- Purpose: joins the two ends of an elastic cloth band that keeps dirt out of a drone's electronics bay.
- The band is 0.8 mm thick and 23.5 mm high. Its ends meet edge to edge, without overlap, at the middle of the tail.
- In use it is stretched by about a tenth of its length, all the time.
- At the tail the band runs flat for 23 mm, 11.5 mm to each side of the joint. Beyond that it bends round two posts.
- Behind the joint lie parts that the band must slide over when it is fitted, so the inside should stay smooth.
- It gets wet and muddy.
- 1,000 a year.

The joint must carry the band's steady pull without a lump on the inside. Overlapping the ends would double the thickness there, so a separate piece of fabric is sewn over the outside of the butted ends.

It is a cut rectangle, 21 mm wide and 0.5 mm thick. The width leaves 1 mm at each side before the band starts to bend, so the seams stay on the flat and are not peeled at the posts. Each end of the band gets 10.5 mm of cover.

The height is the band's full 23.5 mm, so that no part of the joint can gape. Stitches run round all four sides, 1.2 mm in from the edge at a pitch of 2.6 mm. The upright rows carry the pull, and the others hold the top and bottom edges down. Corners are rounded by 0.5 mm.

The part in CadQuery (millimetres):

```python
"""Band patch. The stitches round its edge are drawn with it"""

import cadquery as cq

PATCH_T = 0.5
PATCH_W = 21
STITCH_L, STITCH_W, STITCH_H, STITCH_PITCH, STITCH_EDGE = 1.8, 0.5, 0.1, 2.6, 1.2
BAND_BOTTOM, BAND_TOP = 12.2, 35.7

height = BAND_TOP - BAND_BOTTOM
across, upright = PATCH_W - 2 * STITCH_EDGE, height - 2 * STITCH_EDGE
patch = (
    cq.Workplane("XY")
    .box(PATCH_W, height, PATCH_T, centered=(True, True, False))
    .edges("|Z")
    .fillet(0.5)
)
stitches = (
    cq.Workplane("XY", origin=(0, 0, PATCH_T))
    .rarray(STITCH_PITCH, upright, int(across / STITCH_PITCH), 2)
    .slot2D(STITCH_L, STITCH_W)
    .rarray(across, STITCH_PITCH, 2, int(upright / STITCH_PITCH))
    .slot2D(STITCH_L, STITCH_W, 90)
    .extrude(STITCH_H)
)

result = patch.union(stitches)
```
